- **Job:** hangs one retracting leg and its servo under a camera drone's hub plate.
- **Datum:** x outward from the craft's middle, z up from the ground, y from the leg's mid-plane; mm.
- **Hub plate:** underside at z 407, 3.4 holes at x 48 and 95, y +-12.
- **Leg:** 29.2 wide, on a 6 mm pin along y at x 121.4, z 372. It swings from 18 degrees off upright to level, outward.
- **Servo:** axis along y at x 80, z 371. Ears face y 10.6, holes at x 45.15 and 94.65, z +-5 from the axis; its front reaches y 1.5.
- **Crank:** turns beyond y -15 in a flanged bush, 12 outside, 15 long. Its link pulls the leg inward and 47.5 degrees up, at y -23. It stops on 4 mm pins at (77.0, 354.0) and (89.8, 361.4).
- **Tie to the opposite leg:** 10 x 2 strip centred on y 0, hole at x 46, z 354.
- **Load, 3 g landing:** 620 N at the pivot, 509 N at the crank, 25 N m about x.
- **Quantity:** 600 a year, both sides of the craft.

The landing load enters at the pivot and the crank and has to reach the plate, while the servo should feel none of it. One piece milled from 6061 plate keeps pivot, crank and stops in line. It has no hand, so turning it half round serves the other side.

A 4 mm web on the mid-plane joins a 4.5 mm flange under the plate to a fork round the leg. The fork's cheeks are 3.3 mm thick. The link pulls in front of the fork, so the front cheek takes 509 x (23 + 16.35) / 32.7 = 613 N from it, and half of the skid's 140 N. Level, that makes some 665 N, and the pin presses this cheek with 665 / (6 x 3.3) = 34 MPa; a landing on the skid's front end adds about 770 N upward, making some 1,355 N and 68 MPa, a quarter of the yield strength of 6061-T6.

The crank's bush sits in a 16 mm boss in front of the web, which gives it a 15 mm bore. Both stop pins stand in bosses joined to the same web. The servo bolts to two posts behind it, so it supplies torque only. The tie's end lies in a shallow seat, in line with the web. Slots lighten the web between these places.

CAD program (CadQuery, mm):

```python
"""Gear bracket."""

import math
import cadquery as cq

PITCH = {2: 0.4, 2.5: 0.45, 3: 0.5, 4: 0.7, 5: 0.8}
LEAD = 0.3  # lead-in chamfer of seats and pin holes
PRESS = 0.02  # a pressed pin or bush is this much larger than its hole
ARM_Z = 434
PLATE_T = 2
BLOCK_LOW = -25
FLOOR_Z = ARM_Z + BLOCK_LOW
UNDER_Z = FLOOR_Z - PLATE_T
SKID_X = 238
FOAM_D = 26
LEG_ANGLE = 18
PIVOT_Z = 372
LEG_L = (PIVOT_Z - FOAM_D / 2) / math.cos(math.radians(LEG_ANGLE))
PIVOT_X = SKID_X - LEG_L * math.sin(math.radians(LEG_ANGLE))
PIVOT_PIN = 6
SOCKET_D = 29
FORK_HALF = 18
KNEE_PIN = (-20.5, -32.5)
SERVO_X, SERVO_Z, WEB_FRONT, WEB_BACK, GEAR_IN, GEAR_WEB, GEAR_LOW = 80, 371, 3, 1, 40, 101, 349
CHEEK_LOW = 355  # the wall behind the fork ends blunt at this height
TIE_X, TIE_Z, TIE_W, TIE_HOLE = 46, 354, 10, 3.1
SERVO_Y = 13.1
SERVO_EAR = 2.5
SERVO_HOLES = [(x, y) for x in (-34.85, 14.65) for y in (-5, 5)]  # standard servo: 49.5 x 10
GEAR_SCREWS = [(x, y) for x in (48, 95) for y in (-12, 12)]
PAST_CENTRE, TAIL_ANGLE, TAIL_HALF, CRANK_HALF, STOP_REACH, UP_REACH, STOP_D = 5, 243, 3, 3.75, 16.5, 12.5, 4  # the crank passes dead centre at both ends
BUSH_D = 12
BUSH_FACE = -14
BOSS_D = 16


def polar(r, angle):
    return r * math.cos(math.radians(angle)), r * math.sin(math.radians(angle))


def turned(point, angle):
    (c, s), (x, y) = polar(1, angle), point
    return cq.Vector(x * c - y * s, x * s + y * c)


def block(x0, x1, y0, y1, z0, z1):
    return cq.Workplane().box(x1 - x0, y1 - y0, z1 - z0, centered=False).translate((x0, y0, z0))


def across(y):
    """A workplane at this y, with x and z as its axes; a negative extrusion goes along +y."""
    return cq.Workplane("XZ", origin=(0, y, 0))


def holes(body, mouths, into, d, depth, lead=0):
    for mouth in mouths:
        start, way = cq.Vector(*mouth), cq.Vector(*into)
        body = body.cut(cq.Workplane(obj=cq.Solid.makeCylinder(d / 2, depth, start, way)))
        if lead:
            body = body.cut(cq.Workplane(obj=cq.Solid.makeCone(d / 2 + lead, d / 2, lead, start, way)))
    return body


def tapped(body, mouths, into, m, depth, blind=True):
    body = holes(body, mouths, into, m, depth)
    if blind:
        body = holes(body, mouths, into, m - PITCH[m], depth + 2 * PITCH[m])
    return body


def at_z(points, z):
    return [(x, y, z) for x, y in points]


def at_y(points, y):
    return [(x, y, z) for x, z in points]


PIN = cq.Vector(PIVOT_X, PIVOT_Z) + turned(KNEE_PIN, LEG_ANGLE)
LOWERED = cq.Vector(SERVO_X, SERVO_Z) - PIN  # from the knee's pin to the crank's axis
RAISED = cq.Vector(PIVOT_X - SERVO_X, PIVOT_Z - SERVO_Z) + turned(KNEE_PIN, 90)  # and back, with the leg level
CRANK_ANGLE = math.degrees(math.atan2(LOWERED.y, LOWERED.x)) + PAST_CENTRE
CRANK_SWING = CRANK_ANGLE - math.degrees(math.atan2(RAISED.y, RAISED.x)) + PAST_CENTRE
STOP_PINS = [(SERVO_X + p.x, SERVO_Z + p.y) for p in (turned((STOP_REACH, TAIL_HALF + STOP_D / 2), TAIL_ANGLE), turned((UP_REACH, -CRANK_HALF - STOP_D / 2), CRANK_ANGLE - CRANK_SWING))]

flange, inside = UNDER_Z - 4.5, SOCKET_D / 2 + 0.2
ears, seat = [(SERVO_X + x, SERVO_Z + z) for x, z in SERVO_HOLES], SERVO_Y - SERVO_EAR

# x, z and radius of each corner
profile = [(GEAR_IN, UNDER_Z, 0), (GEAR_IN, GEAR_LOW, 3), (GEAR_WEB, GEAR_LOW, 3), (GEAR_WEB + 4, PIVOT_Z - 12, 6), (PIVOT_X + 14, PIVOT_Z - 12, 11),
           (PIVOT_X + 1, UNDER_Z - 14, 12), (GEAR_WEB + 3, UNDER_Z, 0)]
bracket = across(0).polyline([(x, z) for x, z, r in profile]).close().extrude(FORK_HALF, both=True)
for x, z, r in profile:
    if r:
        bracket = bracket.edges("|Y").edges(cq.selectors.NearestToPointSelector((x, 0, z))).fillet(r)

# room on both sides of the web
for y0, y1 in ((-FORK_HALF, -WEB_FRONT), (WEB_BACK, FORK_HALF)):
    bracket = bracket.cut(block(GEAR_IN - 10, GEAR_WEB + 1, y0, y1, GEAR_LOW - 10, flange).edges("|Y").fillet(3.2))
    bracket = bracket.cut(block(GEAR_WEB - 4, GEAR_WEB + 4, y0, y1, GEAR_LOW - 10, CHEEK_LOW))

# seat of the tie
bracket = bracket.cut(
    block(GEAR_IN - 5, TIE_X + TIE_W / 2 + 0.5, -PLATE_T / 2, WEB_BACK, GEAR_LOW - 5, TIE_Z + TIE_W / 2 + 0.2)
    .edges("|Y").fillet(3.2)
)
bracket = holes(bracket, [(TIE_X, -WEB_FRONT, TIE_Z)], (0, 1, 0), TIE_HOLE, WEB_FRONT)

# gap of the fork
bracket = bracket.cut(block(GEAR_WEB + 4, PIVOT_X + 30, -inside, inside, GEAR_LOW - 10, UNDER_Z))

# bosses of the bush and both stops
boss_r, blend = BOSS_D / 2, 3.2
dx, dz = STOP_PINS[1][0] - SERVO_X, STOP_PINS[1][1] - SERVO_Z
reach = math.hypot(dx, dz)
blend_x = math.sqrt((boss_r + blend) ** 2 - (STOP_D + blend) ** 2)
touch_x, touch_y = (v * boss_r / (boss_r + blend) for v in (blend_x, STOP_D + blend))
boss = (
    cq.Workplane(cq.Plane(origin=(SERVO_X, BUSH_FACE, SERVO_Z), xDir=(dx, 0, dz), normal=(0, 1, 0)))
    .moveTo(reach, -STOP_D)
    .threePointArc((reach + STOP_D, 0), (reach, STOP_D))
    .lineTo(blend_x, STOP_D)
    .tangentArcPoint((touch_x, touch_y), relative=False)
    .threePointArc((-boss_r, 0), (touch_x, -touch_y))
    .tangentArcPoint((blend_x, -STOP_D), relative=False)
    .close()
    .extrude(-WEB_FRONT - BUSH_FACE)
)
bracket = bracket.union(boss)
bracket = bracket.union(across(BUSH_FACE).pushPoints([STOP_PINS[0]]).circle(STOP_D).extrude(BUSH_FACE + WEB_FRONT))

# posts of the servo
bracket = bracket.union(
    across(WEB_BACK)
    .pushPoints([(SERVO_X + x, SERVO_Z) for x in (-34.85, 14.65)])
    .slot2D(10 + 7, 7, 90)
    .extrude(WEB_BACK - seat)
)

# windows of the web, the flange and the wall behind the fork
bracket = bracket.cut(
    across(-WEB_FRONT)
    .moveTo((GEAR_IN + 9 + GEAR_WEB - 12) / 2, flange - 9)
    .slot2D(GEAR_WEB - 12 - (GEAR_IN + 9) + 12, 12)
    .moveTo(GEAR_IN + 17, SERVO_Z + 2)
    .slot2D(10 + 12, 12, 90)
    .extrude(-WEB_FRONT - WEB_BACK)
)
for y0, y1 in ((-15.5, -WEB_FRONT - 0.5), (WEB_BACK + 0.5, 15.5)):
    bracket = bracket.cut(block(54, 89, y0, y1, flange, UNDER_Z).edges("|Z").fillet(3.2))
bracket = bracket.cut(
    cq.Workplane("YZ", origin=(GEAR_WEB + 1, 0, 0))
    .pushPoints([(-9.5, 381), (9.5, 381)])
    .slot2D(24 + 7, 7, 90)
    .extrude(3)
)

bracket = holes(bracket, [(SERVO_X, BUSH_FACE, SERVO_Z)], (0, 1, 0), BUSH_D - PRESS, WEB_BACK - BUSH_FACE, LEAD)
bracket = holes(bracket, [(PIVOT_X, -FORK_HALF, PIVOT_Z)], (0, 1, 0), PIVOT_PIN - PRESS, 2 * FORK_HALF, LEAD)
bracket = holes(bracket, at_y(STOP_PINS, BUSH_FACE), (0, 1, 0), STOP_D - PRESS, WEB_BACK - BUSH_FACE, LEAD)
for side in (-1, 1):
    bracket = holes(bracket, [(PIVOT_X - 9, side * FORK_HALF, PIVOT_Z + z) for z in (6, 17)], (0, -side, 0), 2.2, FORK_HALF - inside)
bracket = tapped(bracket, at_y(ears, seat), (0, -1, 0), 3, 7)
bracket = tapped(bracket, at_z(GEAR_SCREWS, UNDER_Z), (0, 0, -1), 3, UNDER_Z - flange, blind=False)

result = bracket
```
